- A red ornament on each side of a toy robot's head, 200,000 a year in all. The colour must not wear off.
- The head closes from two halves, front and rear. Their seam runs through the middle of the ear, where each half has half of a round hole; closed, it is 7.1 mm across.
- The wall round the hole is 1.6 mm thick. Its outer face is nearly flat out to 17 mm across, then falls away.
- The part is laid in before the halves meet. Afterwards nothing may take it out: assume a child gets hold of its edge and pulls with 67 N.
- It may turn in its hole.

The seam through the hole does the fastening. The disc has a neck between two flanges, and the closing halves trap it, so it needs neither glue nor screw.

It is moulded in red ABS, coloured right through. The neck is 7 mm across and 1.75 long, which leaves 0.15 mm of play on the wall. The inner flange is 10.2 mm across and about 1.15 thick. Under 67 N in the middle of the disc it shears over π × 7 × 1.15 = 25 mm², which is under 3 MPa. A pull at the edge is much harder on it. The disc then tips about the far side of the hole, 3.5 mm from the middle, and the near half of the flange holds it. That half bears along an arc of 4.3 mm radius, on average 4.3 × 2 / π = 2.7 mm from the middle, and takes 67 × (8 + 3.5) / (2.7 + 3.5) = 124 N. That acts 0.8 mm out from the neck; with half the flange's root, 11 mm, to carry it, the bending stress is 6 × 124 × 0.8 / (11 × 1.15²) = 41 MPa. The neck, 7 mm outside and 4.4 inside, bends under at most 67 × 8 = 536 N mm, which with the direct pull makes 22 MPa. ABS yields at about 40 MPa, so the neck holds, but the flange as drawn does not meet the pull at the edge. It must be made 1.6 mm thick, growing inward, where the head is hollow; the stress then falls to 6 × 124 × 0.8 / (11 × 1.6²) = 21 MPa. Two slides in the mould form the groove.

The visible disc is 16 mm across and covers the hole and most of the flat round it. It is domed to 2.4 mm with a shallow ring near the edge, and the rim is only 1 mm thick, so there is little to grip. The neck is hollow, which keeps the middle at about 2 mm and limits sink marks on the face.

The model, in FreeCAD:

```python
"""Ear disc."""

import FreeCAD as App
import Part
from FreeCAD import Vector

WALL = 1.6
PLAY = 0.15  # in all, along the neck
EAR_D = 16
EAR_STEM_D = 7

r, stem, wall = EAR_D / 2, EAR_STEM_D / 2, WALL + PLAY
lower = Part.makePolygon([Vector(x, 0, z) for x, z in [
    (r - 0.1, 1.1), (r, 0.1), (stem, 0), (stem, -wall), (stem + 1.6, -wall - 0.05), (stem + 1.6, -wall - 1.2), (stem - 1.3, -wall - 1.2),
    (stem - 1.4, 0.4), (0, 0.4), (0, 2.4)]])
dome = Part.Arc(Vector(0, 0, 2.4), Vector(3, 0, 2.3), Vector(5.6, 0, 2)).toShape()
rim = Part.makePolygon([Vector(x, 0, z) for x, z in [
    (5.6, 2), (5.8, 1.6), (6.4, 1.6), (6.6, 1.8), (r - 0.1, 1.1)]])
profile = Part.Face(Part.Wire(lower.Edges + [dome] + rim.Edges))
disc = profile.revolve(Vector(0, 0, 0), Vector(0, 0, 1), 360)

result = disc
Part.show(result)
```
